Small gearmotors on a surgical arm drive the instrument through a sterile disc that is clipped on at any angle. The part between motor and disc must give way at first, then engage as the motor turns. Datum: the motor's mounting face.

- Motor shaft: 2.96 mm, ending 6 mm above the datum, with a pressed cross pin 1 mm in diameter and 6 mm long at 4.5 mm.
- Torque: 0.38 Nm, peak 0.55 Nm, both ways.
- Spring: 2.8 mm outside, standing on the shaft's end, 5 mm long when fitted.
- The motor hangs under a 2.5 mm web with an 8 mm bore. Above the web, a 17 mm pocket runs up to the plate's top, 12 mm above the datum, where the disc lies.
- Disc: a slot 2.56 mm wide and 1.8 mm deep across its face, its middle 0.75 mm off centre, so that only one angle fits.
- The part must be able to sink flush with the plate.
- 360 a year.

Two motions meet here, turning with the shaft and sinking along it, and a cross pin in a long slot gives both. The coupler is turned from 303 bar, 7.5 mm across, with tongue and slot milled; 303 cuts cleanly, and is passivated.

On top stands a tongue 2.5 mm wide and 1.6 mm high, as far off centre as the disc's slot. The pin's slot allows 1.8 mm of travel, so the tongue sinks fully with 0.2 mm to spare. The lower end starts 2.2 mm above the motor and still clears it by 0.4 mm when pressed down.

A 3 mm blind bore runs on the shaft with 0.04 mm of play, and holds the spring above it.

At peak, the pin presses on both sides at about 2.25 mm radius: 0.55 Nm / 4.5 mm = 122 N, on 1.5 mm² each, or 81 MPa.

The part in build123d (millimetres):

```python
"""Coupler. Gives way under the adapter's disc, and springs into its slot as the motor turns; z from the motor's face."""

import math
from build123d import *

COUPLER_D, COUPLER_Z, COUPLER_FLOAT, DRIVE_PIN_Z, COUPLER_SPRING_Z = 7.5, (2.2, 12), 1.8, 4.5, (6, 11)
TONGUE_Y = (-0.5, 2)
TONGUE = 1.6
ADD = Mode.ADD
CUT = Mode.SUBTRACT
HERE, FLIP = Location(), Rot(180, 0, 0)
BELOW = (Align.CENTER, Align.CENTER, Align.MAX)
FACING = {"+z": HERE, "-z": FLIP, "+x": Rot(0, 90, 0), "-x": Rot(0, -90, 0), "+y": Rot(-90, 0, 0), "-y": Rot(90, 0, 0)}


def polar(r, angle):
    return r * math.cos(math.radians(angle)), r * math.sin(math.radians(angle))


def spot(x, y, z, facing="+z"):
    return Pos(x, y, z) * FACING[facing]


def both(v):
    return -v, v


def outline(corners, inset=0):
    """A sketch through anticlockwise corners (x, y[, radius]), drawn inset further in."""
    points, radii = [], []
    for before, corner, after in zip([corners[-1], *corners], corners, [*corners[1:], corners[0]]):
        p = Vector(corner[:2])
        a, b = (p - Vector(before[:2])).normalized(), (Vector(after[:2]) - p).normalized()
        points.append(p + Vector(-a.Y - b.Y, a.X + b.X) * (inset / (1 + a.dot(b))))
        radii.append(corner[2] - inset * math.copysign(1, a.cross(b).Z) if len(corner) > 2 and corner[2] else 0)
    with BuildSketch() as sketch:
        Polygon(*points, align=None)
        for point, radius in zip(points, radii):
            if radius > 0:
                fillet(sketch.vertices().sort_by_distance(point)[0], radius)
    return sketch.sketch


def oblong(xs, ys, r=0, inset=0):
    (x0, x1), (y0, y1) = sorted(xs), sorted(ys)
    return outline([(x0, y0, r), (x1, y0, r), (x1, y1, r), (x0, y1, r)], inset)


def link_outline(r0, r1, length):
    """Two circles and their tangents."""
    lean = 90 - math.degrees(math.asin((r0 - r1) / length))
    (ax, ay), (bx, by) = polar(r0, lean), polar(r1, lean)
    with BuildSketch() as sketch:
        with BuildLine():
            ThreePointArc((ax, ay), (-r0, 0), (ax, -ay))
            Line((ax, -ay), (length + bx, -by))
            ThreePointArc((length + bx, -by), (length + r1, 0), (length + bx, by))
            Line((length + bx, by), (ax, ay))
        make_face()
    return sketch.sketch


def prism(sketch, z0, z1, mode=ADD, plane=Plane.XY):
    extrude(plane.offset(z0) * sketch, z1 - z0, dir=plane.z_dir, mode=mode)


def block(xs, ys, zs, r=0, mode=ADD, plane=Plane.XY):
    prism(oblong(xs, ys, r), *sorted(zs), mode, plane)


def turned(*corners, x=0, mode=ADD):
    """Revolves corners (diameter, z[, chamfer]) about an upright axis at x."""
    plain, points = [Vector(x + c[0] / 2, c[1]) for c in corners], []
    for k, (corner, p) in enumerate(zip(corners, plain)):
        ends = (plain[k - 1], plain[(k + 1) % len(plain)])
        points += [p + (q - p).normalized() * corner[2] for q in ends] if len(corner) > 2 else [p]
    with BuildSketch(Plane.XZ) as section:
        Polygon(*points, align=None)
    revolve(section.sketch, Axis((x, 0, 0), (0, 0, 1)), mode=mode)


def drilled(spots, d, depth, mode=CUT):
    with Locations(*spots):
        Cylinder(d / 2, depth, align=BELOW, mode=mode)


def tongue(d, z, way):
    """Leaves of a round end the tongue that stands on z, or cuts the slot that takes one."""
    if way > 0:
        for ys in ((-d, TONGUE_Y[0]), (TONGUE_Y[1], d)):
            block(both(d), ys, (z, z + TONGUE), mode=CUT)
    else:
        block(both(d), (TONGUE_Y[0] - 0.03, TONGUE_Y[1] + 0.03), (z, z + TONGUE + 0.2), mode=CUT)


low, top = COUPLER_Z
with BuildPart() as coupler:
    turned((0, low), (COUPLER_D, low, 0.3), (COUPLER_D, top + TONGUE, 0.3), (0, top + TONGUE))
    tongue(COUPLER_D, top, 1)
    drilled([spot(0, 0, low, "-z")], 3, COUPLER_SPRING_Z[1] - low)
    prism(Pos(0, DRIVE_PIN_Z) * Rot(0, 0, 90) * link_outline(0.54, 0.54, COUPLER_FLOAT), *both(COUPLER_D), CUT, Plane.YZ)

result = coupler.part
```
